Design the gear housing that also mounts a micro servo. Heights count from its lower joint; x = y = 0 is the gear pin.

- Case below: 13 x 28, R1.2, with tongues 6.6 x 0.65 x 1 at y = ±13.33. Screws of 1.4 at (±5.1, ±12.6) reach z = 4.8.
- Pin: 1.2, ends at z = 9.7. Its gears are 11.5 across up to z = 3.7, then 4.7 up to 7.65, and need 0.2 end play.
- Output gear, y = 7: wheels 11.5 across up to z = 7.65, then a 6 mm journal through the roof. Its lug, 30 degrees wide, radius 3.8 to 5.7, top z = 8.9, must stop after 180 degrees, centred on +y.
- The arm turns above z = 10.9.
- Label: 9.4 x 5.4 x 0.1, y = -8.55.
- Mounting grommets: 4.4 necks at y = ±17.2, entering endwise through 2.8 slots. Width limit 13.5.

Side loads: journal 107 N, pin end 49 N, lug 64 N. Damp air; 200,000 yearly.

The journal and pin must keep their 7 mm centres, so one mould core forms both seats and the gear room. The part is PA6.

The journal runs in a 6.06 mm bore, 2.65 long. Past its lead-in, 107 / (6 x 2.35) = 7.6 MPa, so I need no separate bearing. A rib ties the bearing to the pin's boss. The pin's seat is blind, under 0.5 mm of skin, and is the harder worked: 49 / (1.2 x 1.25) = 33 MPa at stall, which needs a wear test.

Walls of 1 mm would leave 11 mm for 11.5 mm wheels. Hollows of radius 5.95 make the room and leave 0.55 mm of wall.

Two blocks under the roof stop the lug. They meet it on 1.9 x 1.0 mm, which gives 34 MPa.

The tabs are 2 mm thick, with a short rib on each edge to stiffen them where they join the case. The screws form their threads in 1.1 mm pilot holes, 6 deep. The label lies in a 0.1 mm recess.

The model, in build123d:

```python
"""Top case. Gear housing with the mounting tabs; z = 0 is its rim."""

from collections import namedtuple
from math import cos, radians, sin, tan
from build123d import *

CASE_W, CASE_L, CASE_H = 13, 28, 30
CORNER_R, WALL, DRAFT = 1.2, 1, 0.6
SLOPE = tan(radians(DRAFT))
FIT, SNUG = 0.05, 0.02  # between the shells, and round what sets a centre distance
JOINT_Z = 19.5
LEDGE_Z = 26.6
PANEL_Z = 27
ROOF_Z = 29.2
STEP_Y, NOSE_R, EDGE_R, BLEND_R = -0.2, 3.4, 0.45, 0.4
PANEL_INSET, PANEL_R, PANEL_EDGE_R = 1, 0.5, 0.25
PIN_BOSS_D, PIN_BOSS_H, PIN_BOSS_R = 2.7, 0.7, 0.55
RING_D, NOSE_WALL, INSIDE_R = 9.2, 0.8, 0.3
LEAD_IN, FLARE = 0.3, 0.2  # length of a lead-in, and its width a side
TONGUE_W, TONGUE_T, LIP_H = 6.6, 0.65, 1
DECK_Z, RELIEF_R = 18.7, 5.95  # the deck is sunk below the joint, and the side walls are hollowed beside the wheels
LABEL_W, LABEL_L, LABEL_T, LABEL_R, LABEL_Y, LABEL_MARGIN = 9.4, 5.4, 0.1, 0.5, -8.55, 0.2
TAB_SPAN, TAB_T, TAB_R, TAB_EDGE_R = 39.2, 2, 1, 0.2
TAB_PITCH, TAB_HOLE_D, TAB_SLOT = 34.4, 4.4, 2.8
TAB_RIB_W, TAB_RIB_L, TAB_RIB_H, TAB_RIB_ANGLE, TAB_FILLET = 1.4, 2.8, 1.2, 55, 0.4
SCREW_INSET = 1.4
SCREW_PILOT_D = 1.1
SCREW_PILOT_L = 6
POST_R = 1.4
SCREW_X, SCREW_Y = CASE_W / 2 - SCREW_INSET, CASE_L / 2 - SCREW_INSET
CORNERS = [(-1, -1), (1, 1), (1, -1), (-1, 1)]
SCREWS = [(i * SCREW_X, j * SCREW_Y) for i, j in CORNERS]
TIP_CLEARANCE = 0.2
BACKLASH = 0.05
Mesh = namedtuple("Mesh", "module pinion wheel shift pinion_addendum wheel_addendum face clearance backlash", defaults=(TIP_CLEARANCE, BACKLASH))
MESH_1 = Mesh(0.3, 7, 37, 0.4, 1.24, 0.62, 0.7, clearance=0.26, backlash=0.06)  # the motor's pinion can't float, so its wheel leaves more room
MESH_2 = Mesh(0.25, 11, 45, 0.4, 1.33, 0.52, 1.1, clearance=0.3)  # the wheel's tips stay clear of the pinion's rounded roots
MESH_3 = Mesh(0.35, 10, 30, 0.2, 1.2, 0.75, 2, clearance=0.25)
MESH_4 = Mesh(0.5, 7, 21, 0.2, 1.15, 0.68, 3.7)
THRUST_H, WHEEL_GAP, END_PLAY = 0.2, 0.25, 0.2  # the thrust faces meet before the wheels can
PIN_Y = 0
OUTPUT_Y = PIN_Y + MESH_4.module * (MESH_4.pinion + MESH_4.wheel) / 2
GEAR_1_Z = DECK_Z + THRUST_H
GEAR_2_Z = GEAR_1_Z + MESH_1.face + WHEEL_GAP
GEAR_3_Z = GEAR_2_Z + MESH_2.face + WHEEL_GAP
GEAR_4_Z = GEAR_3_Z + MESH_3.face + WHEEL_GAP
THRUST_Z = GEAR_4_Z + MESH_4.face + END_PLAY
PIN_D = 1.2
PIN_L = 12
PIN_SEAT = 1.7
HUB_D = 2.6
PIN_Z = GEAR_1_Z - PIN_SEAT
JOURNAL_D, JOURNAL_FIT, BEARING_D = 6, 0.06, 7.4  # the bearing is moulded in the top case
LUG_ANGLE = 30
STOP_ANGLE = 30
LUG_TRACK = 0.4
TRAVEL = 180  # between the stops
RIB_T = 0.8
ON_BASE = (Align.CENTER, Align.CENTER, Align.MIN)
HANGING = (Align.CENTER, Align.CENTER, Align.MAX)


def polar(r, angle):
    return r * cos(radians(angle)), r * sin(radians(angle))


def level(z):
    return Plane.XY.offset(z)


def top_edges(builder):
    return builder.faces().sort_by(Axis.Z)[-1].outer_wire().edges()


def drafted(outline, height, z=0, edge_r=0):
    """The outline raised from the level z (sunk, if height is negative), narrowing by the draft to a rounded end."""
    neutral = Plane((0, 0, z), z_dir=(0, 0, height))
    with BuildPart(mode=Mode.PRIVATE) as prism:
        extrude(Pos(0, 0, z) * outline, amount=abs(height), dir=neutral.z_dir)
        draft(prism.faces().filter_by(Plane.XY, reverse=True), neutral, DRAFT)
        if edge_r:
            fillet(prism.faces().sort_by(Axis(neutral.origin, neutral.z_dir))[-1].edges(), edge_r)
    return prism.part


def lead_in(d, upward=True):
    """The mouth of a bore that runs up (or down) from z = 0."""
    wide, narrow = d / 2 + FLARE, d / 2
    if upward:
        return Cone(wide, narrow, LEAD_IN, align=ON_BASE, mode=Mode.SUBTRACT)
    return Cone(narrow, wide, LEAD_IN, align=HANGING, mode=Mode.SUBTRACT)


def sector_outline(r0, r1, start, end):
    with BuildSketch(mode=Mode.PRIVATE) as outline:
        with BuildLine():
            CenterArc((0, 0), r0, start, end - start)
            CenterArc((0, 0), r1, start, end - start)
            Line(polar(r0, start), polar(r1, start))
            Line(polar(r0, end), polar(r1, end))
        make_face()
    return outline.sketch


def corners_outline(r):
    """Four corner patches, each rounded by r about its screw."""
    with BuildSketch(mode=Mode.PRIVATE) as outline:
        with Locations([(i * (SCREW_X + 2), j * (SCREW_Y + 2)) for i, j in CORNERS]):
            RectangleRounded(2 * (r + 2), 2 * (r + 2), r)
    return outline.sketch


def room_outline(inset=0):
    """The inside of a shell at its rim, between the four screw posts."""
    with BuildSketch(mode=Mode.PRIVATE) as outline:
        Rectangle(CASE_W - 2 * (WALL + inset), CASE_L - 2 * (WALL + inset))
        add(corners_outline(POST_R + inset), mode=Mode.SUBTRACT)
    return outline.sketch


def tongues_outline(play=0):
    """One tongue on each end wall."""
    with BuildSketch(mode=Mode.PRIVATE) as outline:
        with GridLocations(0, CASE_L - 2 * WALL + TONGUE_T, 1, 2):
            Rectangle(TONGUE_W + 2 * play, TONGUE_T + 2 * play)
    return outline.sketch


ledge, panel, roof = LEDGE_Z - JOINT_Z, PANEL_Z - JOINT_Z, ROOF_Z - JOINT_Z
ceiling, thrust = roof - WALL, THRUST_Z - JOINT_Z
with BuildPart() as case:
    # raised housing with its round nose
    with BuildSketch() as housing:
        with Locations((0, STEP_Y)):
            RectangleRounded(CASE_W, CASE_L / 2 - STEP_Y, CORNER_R, align=(Align.CENTER, Align.MIN))
        with Locations((0, PIN_Y)):
            Circle(NOSE_R)
        fillet([v for v in housing.vertices() if abs(v.Y - STEP_Y) < 0.01 and abs(v.X) < NOSE_R + 0.01], EDGE_R)
    extrude(amount=roof, taper=DRAFT)
    fillet(top_edges(case), EDGE_R)
    # label step and its panel, which blends into the housing
    with BuildPart() as step:
        with BuildSketch():
            with Locations((0, -CASE_L / 2)):
                RectangleRounded(CASE_W, 0.7 * CASE_L, CORNER_R, align=(Align.CENTER, Align.MIN))
        extrude(amount=ledge, taper=DRAFT)
        fillet(top_edges(step), EDGE_R)
        with BuildSketch(level(ledge)):
            with Locations((0, PANEL_INSET - CASE_L / 2)):
                RectangleRounded(CASE_W - 2 * PANEL_INSET, 0.55 * CASE_L, PANEL_R, align=(Align.CENTER, Align.MIN))
        extrude(amount=panel - ledge)
        fillet(top_edges(step), PANEL_EDGE_R)
    with BuildPart() as blend:
        extrude(housing.sketch, amount=panel + 2 * BLEND_R, taper=DRAFT)
        Box(2 * CASE_W, 2 * CASE_L, panel, align=ON_BASE)
        fillet(blend.faces().filter_by(Plane.XY).sort_by(Axis.Z)[1].inner_wires()[0].edges(), BLEND_R)
        with Locations((0, PIN_Y, ledge)):
            Box(CASE_W - 2 * (PANEL_INSET + PANEL_EDGE_R + FIT), 3 * NOSE_R, roof, align=ON_BASE, mode=Mode.INTERSECT)
    with BuildSketch(level(panel)):
        with Locations((0, LABEL_Y)):
            RectangleRounded(LABEL_W + 2 * LABEL_MARGIN, LABEL_L + 2 * LABEL_MARGIN, LABEL_R)
    extrude(amount=-LABEL_T, mode=Mode.SUBTRACT)
    # bosses over the gear pin and round the output
    with Locations((0, PIN_Y, roof)):
        Cylinder(PIN_BOSS_D / 2, PIN_BOSS_H, align=ON_BASE)
    fillet(top_edges(case), PIN_BOSS_R)
    with Locations((0, OUTPUT_Y, roof)):
        Cylinder(RING_D / 2, CASE_H - ROOF_Z, align=ON_BASE)
    fillet(top_edges(case), PANEL_EDGE_R)
    # tabs, with a rounded rib on each edge and a fillet at the root
    with BuildPart() as tabs:
        with BuildSketch():
            RectangleRounded(CASE_W, TAB_SPAN, TAB_R)
        extrude(amount=TAB_T, taper=DRAFT)
        fillet(top_edges(tabs), TAB_EDGE_R)
    with BuildPart() as ribs:
        with BuildSketch():
            with GridLocations(CASE_W - TAB_RIB_W - 2 * (TAB_EDGE_R + FIT), 0, 2, 1):
                Rectangle(TAB_RIB_W, TAB_SPAN)
        extrude(amount=2 * TAB_T, taper=DRAFT)
        with BuildSketch(Plane.YZ):
            with Locations((0, TAB_T - TAB_FILLET)):
                Trapezoid(CASE_L + 2 * TAB_RIB_L + TAB_FILLET, TAB_RIB_H + TAB_FILLET, TAB_RIB_ANGLE, align=(Align.CENTER, Align.MIN))
        extrude(amount=CASE_W, both=True, mode=Mode.INTERSECT)
        fillet(ribs.edges().filter_by(lambda edge: edge.center().Z > TAB_T), TAB_FILLET)
    with BuildSketch(Plane.YZ):
        foot = CASE_L / 2 - (TAB_T + 2 * TAB_FILLET) * SLOPE + TAB_FILLET
        with Locations((0, TAB_T)):
            Rectangle(2 * foot, TAB_FILLET, align=(Align.CENTER, Align.MIN))
        with Locations([(end * foot, TAB_T + TAB_FILLET) for end in (-1, 1)]):
            Circle(TAB_FILLET, mode=Mode.SUBTRACT)
    extrude(amount=CASE_W / 2 - TAB_RIB_W, both=True)
    with BuildSketch():
        with GridLocations(0, TAB_PITCH, 1, 2):
            Circle(TAB_HOLE_D / 2)
        with GridLocations(0, TAB_SPAN, 1, 2):
            Rectangle(TAB_SLOT, TAB_HOLE_D)
    extrude(amount=TAB_T + TAB_FILLET, mode=Mode.SUBTRACT)
    # gear room, and the grooves for the middle case's tongues
    add(drafted(room_outline(), panel - LABEL_T - WALL, edge_r=INSIDE_R), mode=Mode.SUBTRACT)
    with BuildSketch(mode=Mode.PRIVATE) as high_room:
        add(room_outline())
        with Locations((0, STEP_Y + WALL)):
            Rectangle(CASE_W, CASE_L, align=(Align.CENTER, Align.MIN), mode=Mode.INTERSECT)
        with Locations((0, PIN_Y)):
            Circle(NOSE_R - NOSE_WALL)
        fillet([v for v in high_room.vertices() if abs(v.Y - STEP_Y - WALL) < 0.01], 2 * INSIDE_R)
    add(drafted(high_room.sketch, ceiling, edge_r=INSIDE_R), mode=Mode.SUBTRACT)
    for y, height in ((OUTPUT_Y, ceiling), (PIN_Y, GEAR_4_Z - JOINT_Z + WHEEL_GAP)):
        with BuildSketch(mode=Mode.PRIVATE) as relief:
            with Locations((0, y)):
                Circle(RELIEF_R)
        add(drafted(relief.sketch, height, edge_r=INSIDE_R / 2), mode=Mode.SUBTRACT)
    extrude(tongues_outline(SNUG), amount=LIP_H + END_PLAY, dir=(0, 0, 1), mode=Mode.SUBTRACT)
    # track and stops for the output gear's lug, outside the bearing's wall
    free = (TRAVEL + LUG_ANGLE) / 2
    with BuildSketch(level(thrust)):
        with Locations((0, OUTPUT_Y)):
            add(sector_outline(BEARING_D / 2, RELIEF_R - 0.1, 90 - free, 90 + free))
    extrude(amount=ceiling + LUG_TRACK - thrust, mode=Mode.SUBTRACT)
    with BuildSketch(level(thrust + FIT)):
        with Locations((0, OUTPUT_Y)):
            add(sector_outline(JOURNAL_D / 2 + FLARE, RELIEF_R + 0.2, 90 + free, 90 + free + STOP_ANGLE))
            add(sector_outline(JOURNAL_D / 2 + FLARE, RELIEF_R + 0.2, 90 - free - STOP_ANGLE, 90 - free))
        with Locations((0, PIN_Y)):
            Rectangle(RIB_T, OUTPUT_Y - PIN_Y, align=(Align.CENTER, Align.MIN))
    extrude(amount=ceiling - thrust)
    # the pin's seat and the output's bearing, which that rib ties together, and the screws' pilot holes
    for y, outer, bore, top in ((PIN_Y, HUB_D, PIN_D, PIN_Z + PIN_L + END_PLAY), (OUTPUT_Y, BEARING_D, JOURNAL_D + JOURNAL_FIT, CASE_H)):
        with Locations((0, y, thrust)):
            Cylinder(outer / 2, ceiling - thrust, align=ON_BASE)
            Cylinder(bore / 2, top - THRUST_Z, align=ON_BASE, mode=Mode.SUBTRACT)
            lead_in(bore)
    with Locations(SCREWS):
        Cylinder(SCREW_PILOT_D / 2, SCREW_PILOT_L, align=ON_BASE, mode=Mode.SUBTRACT)
        lead_in(SCREW_PILOT_D)

result = case.part
```
